- This gear turns on a fixed pin in a servo, carries a steel wheel and drives the next one at 33:12.
- z = 0 is the top of the thrust washer under it (2.1 x 3.5 mm); a cover boss limits it at z = 5.2 mm.
- Pin: hardened, 2.01 mm.
- Wheel it carries: 900 MPa yield, bore 4.9 mm, web from z = 0.25 to 2.05 mm. The wheel must turn with it and run true.
- Wheel it drives: module 0.4, 33 teeth, 25 degrees, shift -0.25, on 9.0 mm centres, face from z = 2.7 to 5.0 mm, steel of 900 MPa yield.
- 0.164 N m when holding, about 1,560 rpm, greased, with very little play.
- Yearly need: 5,000.

With 12 teeth on a 2.4 mm pitch radius, 0.164 N m makes 68 N at the teeth. Each pinion tooth works nearly three times as often as a wheel tooth, so I harden 42CrMo4 to 48 HRC. At 25 degrees the undercut limit is 11.2 teeth, so 12 hob cleanly; a shift of +0.25 matches the wheel and thickens the roots.

The hob runs right through the 5 mm length. The lower 2 mm is turned down to 4.93 mm, which leaves serrations that bite into the softer wheel's 4.9 mm bore. This seat is ground after hardening, so that the press fit holds its 0.03 mm and the wheel runs true.

The upper 3 mm keeps its full teeth, 5.8 mm over the tips, and covers the driven face. The bore is 2.03 mm, for 0.02 mm of play on the pin, and about 1 mm of metal remains between bore and tooth root.

The model, in build123d:

```python
"""Second pinion; z = 0 is its underside, which is drawn 0.05 mm above the top of the thrust washer."""

from math import acos, cos, pi, radians, sin, tan
from typing import NamedTuple
from build123d import *

EDGE = 0.1  # edge break of small turned pieces


class Gear(NamedTuple):
    module: float
    teeth: int
    shift: float = 0
    angle: float = 20
    backlash: float = 0.01
    addendum: float = 1

    @property
    def pitch_r(self):
        return self.module * self.teeth / 2

    @property
    def tip_d(self):
        return self.module * (self.teeth + 2 * (self.addendum + self.shift))

    @property
    def root_d(self):
        return self.module * (self.teeth - 2.5 + 2 * self.shift)


PINION_2 = Gear(0.4, 12, 0.25, 25, backlash=0.005)
RUN_BORE = 2.03
SEAT_PRESS = 0.03
HAT_T = 2
WHEEL_2_BORE = 4.9
PINION_2_T = 3


def on_circle(r, angle):
    return r * cos(angle), r * sin(angle)


def teeth(gear):
    """Involute teeth, the first on +X."""
    pitch_r, angle = gear.pitch_r, radians(gear.angle)
    base_r, root_r, tip_r = pitch_r * cos(angle), gear.root_d / 2, gear.tip_d / 2
    thick = gear.module * (pi / 2 + 2 * gear.shift * tan(angle)) - gear.backlash

    def half(r):
        a = acos(min(base_r / r, 1))
        return thick / (2 * pitch_r) + tan(angle) - angle - tan(a) + a

    start = base_r if base_r > root_r + 0.05 else root_r
    flank, step = (start, (start + tip_r) / 2, tip_r), 2 * pi / gear.teeth
    edges = []
    for k in range(gear.teeth):
        a = k * step
        for side in (-1, 1):
            edges.append(Edge.make_three_point_arc(*(on_circle(r, a + side * half(r)) for r in flank)))
            if start > root_r:
                edges.append(Edge.make_line(on_circle(root_r, a + side * half(start)), on_circle(start, a + side * half(start))))
        edges.append(Edge.make_three_point_arc(*(on_circle(tip_r, a + side * half(tip_r)) for side in (-1, 0, 1))))
        edges.append(Edge.make_three_point_arc(on_circle(root_r, a + half(start)), on_circle(root_r, a + step / 2), on_circle(root_r, a + step - half(start))))
    face = Face(Wire(edges))
    return face if face.normal_at().Z > 0 else -face


def half_section(points):
    """A half section (r, z) to revolve about Z."""
    with BuildSketch(Plane.XZ) as s:
        with BuildLine():
            Polyline(*points, close=True)
        make_face()
    return s.sketch


def bore_section(d, z0, z1):
    """A bore with both mouths broken, from z1 down to z0, as the closing points of a half section."""
    return [(d / 2 + EDGE, z1), (d / 2, z1 - EDGE), (d / 2, z0 + EDGE), (d / 2 + EDGE, z0)]


gear = PINION_2
thick = PINION_2_T
seat_d = WHEEL_2_BORE
seat_l = HAT_T

r, top = (seat_d + SEAT_PRESS) / 2, seat_l + thick
with BuildPart() as p:
    revolve(half_section([(r - EDGE, 0), (r, 2 * EDGE), (r, seat_l), (gear.tip_d / 2, seat_l), (gear.tip_d / 2, top - EDGE), (gear.tip_d / 2 - EDGE, top),
                     *bore_section(RUN_BORE, 0, top)]))
    extrude(teeth(gear), top, mode=Mode.INTERSECT)

result = p.part
```
